- One of two crossing jaws of hand-held end cutters for soft wire; 12,000 a year.
- Datum: pivot axis z, y toward the edge, edges meeting at x = 0, jaws sliding on each other at z = 0.
- Pivot pin: 7.47 mm journal; head 9.92 mm × 1.2 mm, flush at z = 4.25.
- Other jaw: cheek of 10.7 mm radius behind z = 0, turning 14°.
- Edge at y = 25.5, at least 18 mm long, with 12 mm of stem room behind and at most 1.5 mm of jaw beyond.
- Tail rivet: 3.95 mm, at (9, −44.5), between handle walls 7.7 mm apart. A spring leg bows to 3.55 mm from its axis.
- Opening stop: handle's end face, (12.5, −36.0) to (11.2, −36.8).
- Shut, clear a 10.5 mm coil at (0, −32.3).
- Full squeeze: 1,410 N at the rivet, 2,460 N at the edge.
- Sweat, flux; one hardening only.

The squeeze bends both arms about a cheek that can have only half the head's thickness, so strength at the roots comes first. I forge the jaw in stainless 420 and harden it to 50 HRC throughout: hardening only the edge would leave the roots soft.

The lap is cut to 10.85 mm radius, 0.15 mm clear of the other cheek, with a 2 mm root radius. Chamfers on this cheek clear the matching root opposite.

The blade flares from 8.5 to 21 mm at the edge. Bevels of 40° outside and 35° inside leave a 0.1 mm land, ground after hardening. The hollow behind it takes the stem.

The tail is 7.5 mm thick, 0.1 mm clear of each handle wall, with a lead-in chamfer. Its waist passes the coil by about 0.9 mm. The eye's 3.4 mm radius leaves 1.4 mm of metal round the 4 mm hole and 0.15 mm to the bowed spring leg. A heel above it meets the handle as the stop.

The model, in CadQuery:

```python
"""Front jaw."""

from math import acos, asin, cos, degrees, radians, sin, sqrt, tan
import cadquery as cq

HEAD_W, HEAD_T = 16.5, 8.5
CHEEK_R = 10.7  # both ends of the lap joint
SEAM = 0.15  # between a cheek's end and the other jaw's shoulder
LAP_PLAY = 0.02  # between the cheeks, set by the head pin's shoulder
LAP_ROOT_R, RUN_OUT_X, RUN_OUT_R = 2, -2.2, 5  # blade and tail stand on the cheek with a round root, against cracks
CHAMFER_ARC, CHAMFER_OUT = (20, 81), 0.5  # the chamfer that clears the other jaw's root
EDGE_Y, EDGE_W = 25.5, 21
LAND = 0.1  # the flat on which the edges meet
OUTER_BEVEL, OUTER_ANGLE = 1.6, 40
INNER_BEVEL, INNER_ANGLE = 2.8, 35
CROWN_Y, CROWN_R = 23.5, 7  # the rounded top of the blade
THROAT_R = 12
THROAT_X, CROTCH_X = -0.4, 0.5  # where blade and tail leave the cheek; clear of the other jaw, so that the edges meet first
FLARE_Y, FLARE_R, END_ANGLE = 14, 10.5, 20  # the blade widens toward its edge
STEP_Y, STEP_R, KNEE_X, KNEE_R = -18.5, 2, 1, 12
TAIL_T = 7.5
LEAD_IN = 0.7  # this chamfer guides the tail in between the ears
TAIL_X, TAIL_Y = 9, -44.5  # the tail rivet
WAIST = cq.Vector(6.3, -31)  # clears the spring, also when a full squeeze bends the tails
EYE_R, NECK_Z = 3.4, 8.8  # the tail's end inside the handle
ROOT_R, THROAT_ROOT_R = 2.6, 6  # radii of the inside corners
HEEL_R, HEEL_RAKE = 1, 0.8  # the opening stop
JAW_OPEN = 7  # degrees, each jaw
SHEET = 1.5
LEVER, LEVER_ANGLE = 16.5, 21.5  # centre rivet to tail rivet
BACK_Z = 13.5
MOUTH_X = 10
PIN_HEAD_D = 10
PIN_HOLE = 7.5
PIN_HEAD_H = 1.2
TAIL_HOLE = 4


def polar(length, angle):
    return cq.Vector(length * cos(radians(angle)), length * sin(radians(angle)))


def rotated(v, angle):
    c, s = cos(radians(angle)), sin(radians(angle))
    return cq.Vector(v.x * c - v.y * s, v.x * s + v.y * c)


EYE = cq.Vector(TAIL_X, TAIL_Y)
EYE_OPEN = rotated(EYE, JAW_OPEN)
HANDLE_EYE = polar(LEVER, LEVER_ANGLE)
HANDLE_OPEN = degrees(asin(EYE_OPEN.x / LEVER)) - LEVER_ANGLE
LAND_TOP, LAND_FOOT = cq.Vector(0, EDGE_Y + LAND / 2), cq.Vector(0, EDGE_Y - LAND / 2)
CROWN_TOP = LAND_TOP + polar(OUTER_BEVEL, 180 - OUTER_ANGLE)
THROAT_TOP = LAND_FOOT + polar(INNER_BEVEL, 180 + INNER_ANGLE)
LAP_R = CHEEK_R + SEAM
STEP_FOOT = STEP_Y - sqrt(STEP_R**2 - (STEP_R - (HEAD_T - TAIL_T) / 2) ** 2)


def on_tail(x, z):
    """A point of the open handle's side, in the coordinates of the jaw that it carries."""
    return EYE + rotated(cq.Vector(x, z) - HANDLE_EYE, HANDLE_OPEN - JAW_OPEN - 90)


def on_eye(point, way):
    """Where a line from the point touches the tail's eye."""
    ray = point - EYE
    return EYE + rotated(ray.normalized(), way * degrees(acos(EYE_R / ray.Length))) * EYE_R


KNEE = cq.Vector(KNEE_X, STEP_Y)
HEEL, ROOT = on_tail(MOUTH_X, BACK_Z), on_tail(MOUTH_X - HEEL_RAKE, NECK_Z)
EYE_IN, EYE_OUT = on_eye(WAIST, 1), on_eye(ROOT, -1)


def jaw_outline():
    side = HEAD_W / 2
    corner = cq.Vector(side, sqrt(CHEEK_R**2 - side**2))
    throat = cq.Vector(THROAT_X, sqrt(CHEEK_R**2 - THROAT_X**2))
    crotch = cq.Vector(CROTCH_X, -sqrt(CHEEK_R**2 - CROTCH_X**2))
    wire = (
        cq.Workplane("XY")
        .moveTo(THROAT_TOP.x, THROAT_TOP.y)
        .lineTo(LAND_FOOT.x, LAND_FOOT.y)
        .lineTo(LAND_TOP.x, LAND_TOP.y)
        .lineTo(CROWN_TOP.x, CROWN_TOP.y)
        .radiusArc((-side, CROWN_Y), -CROWN_R)
        .lineTo(-corner.x, -corner.y)
        .radiusArc(crotch, -CHEEK_R)
        .lineTo(KNEE.x, KNEE.y)
        .lineTo(WAIST.x, WAIST.y)
        .lineTo(EYE_IN.x, EYE_IN.y)
        .threePointArc((TAIL_X, TAIL_Y - EYE_R), EYE_OUT)
        # The heel meets the end of the handle's back: the opening stop
        .lineTo(ROOT.x, ROOT.y)
        .lineTo(HEEL.x, HEEL.y)
        .lineTo(side, STEP_Y)
        .lineTo(corner.x, corner.y)
        .radiusArc(throat, -CHEEK_R)
        .radiusArc(THROAT_TOP, THROAT_R)
        .close()
        .val()
    )
    outline = cq.Sketch().face(wire)
    for point, radius in (
        (ROOT, ROOT_R),
        (crotch, ROOT_R),
        (throat, THROAT_ROOT_R),
        (HEEL, HEEL_R),
        (cq.Vector(side, STEP_Y), KNEE_R),
        (WAIST, KNEE_R),
    ):
        nearest = cq.selectors.NearestToPointSelector(point.toTuple())
        outline = outline.reset().vertices(nearest).fillet(radius)
    return outline.reset()


def arc_center(before, corner, after, radius):
    """The centre of the arc that rounds a corner."""
    u, v = (before - corner).normalized(), (after - corner).normalized()
    return corner + (u + v).normalized() * (radius / sqrt((1 - u.dot(v)) / 2))


def lead_in():
    """A line beside that part of the tail's outline which passes between the handles' walls: inner edge, eye and heel."""
    waist_center = arc_center(KNEE, WAIST, EYE_IN, KNEE_R)
    root_center = arc_center(EYE_OUT, ROOT, HEEL, ROOT_R)
    waist_r, eye_r, root_r = KNEE_R - CHAMFER_OUT, EYE_R + CHAMFER_OUT, ROOT_R - CHAMFER_OUT
    # Outward normals of the three straight stretches
    down = (WAIST - KNEE).normalized()
    n_waist = rotated(down, -90)
    n_in, n_out = (EYE_IN - EYE).normalized(), (EYE_OUT - EYE).normalized()

    start = WAIST + down * (EYE_R * down.y) + n_waist * CHAMFER_OUT
    waist_start, waist_end = waist_center - n_waist * waist_r, waist_center - n_in * waist_r
    eye_start, eye_end = EYE + n_in * eye_r, EYE + n_out * eye_r
    root_start = root_center - n_out * root_r
    end = root_center + (on_tail(MOUTH_X, BACK_Z - SHEET) - root_center).normalized() * root_r
    return (
        cq.Workplane("XY", origin=(0, 0, -TAIL_T / 2))
        .moveTo(start.x, start.y)
        .lineTo(waist_start.x, waist_start.y)
        .radiusArc(waist_end, waist_r)
        .lineTo(eye_start.x, eye_start.y)
        .threePointArc((TAIL_X, TAIL_Y - eye_r), eye_end)
        .lineTo(root_start.x, root_start.y)
        .radiusArc(end, root_r)
        .wire()
    )


part = cq.Workplane("XY", origin=(0, 0, -EDGE_W / 2)).placeSketch(jaw_outline()).extrude(EDGE_W)

# Thickness: stepped tail, flat joint, flaring blade
end_y, top = TAIL_Y - 2 * EYE_R, HEAD_T / 2 + FLARE_R
thickness = (
    cq.Workplane("YZ", origin=(-HEAD_W, 0, 0))
    .moveTo(end_y, 0)
    .lineTo(end_y, TAIL_T / 2)
    .lineTo(STEP_FOOT, TAIL_T / 2)
    .radiusArc((STEP_Y, HEAD_T / 2), -STEP_R)
    .lineTo(FLARE_Y, HEAD_T / 2)
    .radiusArc((FLARE_Y + FLARE_R, top), -FLARE_R)
    .lineTo(2 * EDGE_Y, top)
    .lineTo(2 * EDGE_Y, 0)
    .mirrorX()
    .extrude(2 * HEAD_W)
)
part = part.intersect(thickness)

# The blade is widest at its edge
rise = HEAD_W * tan(radians(END_ANGLE))
narrow, wide = EDGE_W / 2 - rise, EDGE_W / 2 + rise
ends = (
    cq.Workplane("XZ", origin=(0, 2 * EDGE_Y, 0))
    .polyline([(-HEAD_W, -narrow), (HEAD_W, -wide), (HEAD_W, wide), (-HEAD_W, narrow)])
    .close()
    .extrude(4 * EDGE_Y)
)
part = part.intersect(ends)

# Lap for the other jaw's cheek; its root runs out into throat and crotch
lap = (
    cq.Workplane("XY", origin=(0, 0, LAP_PLAY / 2))
    .circle(LAP_R)
    .extrude(-HEAD_T)
    .faces(">Z")
    .edges()
    .fillet(LAP_ROOT_R)
)
run_out = (
    cq.Workplane("XY", origin=(RUN_OUT_X, 0, LAP_PLAY / 2))
    .rect(HEAD_W, CHEEK_R + RUN_OUT_R, centered=False)
    .extrude(-HEAD_T)
    .edges("|Z")
    .fillet(RUN_OUT_R)
    .faces(">Z")
    .edges()
    .fillet(LAP_ROOT_R)
)
part = part.cut(lap).cut(run_out).cut(run_out.rotate((0, 0, 0), (0, 0, 1), 180))

# Chamfer on both ends of the cheek
arc_start, arc_mid, arc_end = (
    polar(CHEEK_R + CHAMFER_OUT, angle) for angle in (CHAMFER_ARC[0], sum(CHAMFER_ARC) / 2, CHAMFER_ARC[1])
)
cheek_chamfer = (
    cq.Workplane("XY", origin=(0, 0, -SEAM))
    .moveTo(arc_start.x, arc_start.y)
    .threePointArc(arc_mid, arc_end)
    .wire()
    .offset2D(CHAMFER_OUT + LAP_ROOT_R + SEAM)
    .extrude(LAP_ROOT_R + 2 * SEAM, taper=45)
)
part = part.cut(cheek_chamfer).cut(cheek_chamfer.rotate((0, 0, 0), (0, 0, 1), 180))

# Lead-in on both sides of the tail
tail_chamfer = lead_in().offset2D(CHAMFER_OUT + LEAD_IN).extrude(LEAD_IN + SEAM, taper=45)
part = part.cut(tail_chamfer).cut(tail_chamfer.mirror("XY"))

result = (
    part.copyWorkplane(cq.Workplane("XY", origin=(0, 0, HEAD_T / 2)))
    .pushPoints([(TAIL_X, TAIL_Y)])
    .hole(TAIL_HOLE)
    .pushPoints([(0, 0)])
    .cboreHole(PIN_HOLE, PIN_HEAD_D, PIN_HEAD_H)
)
```
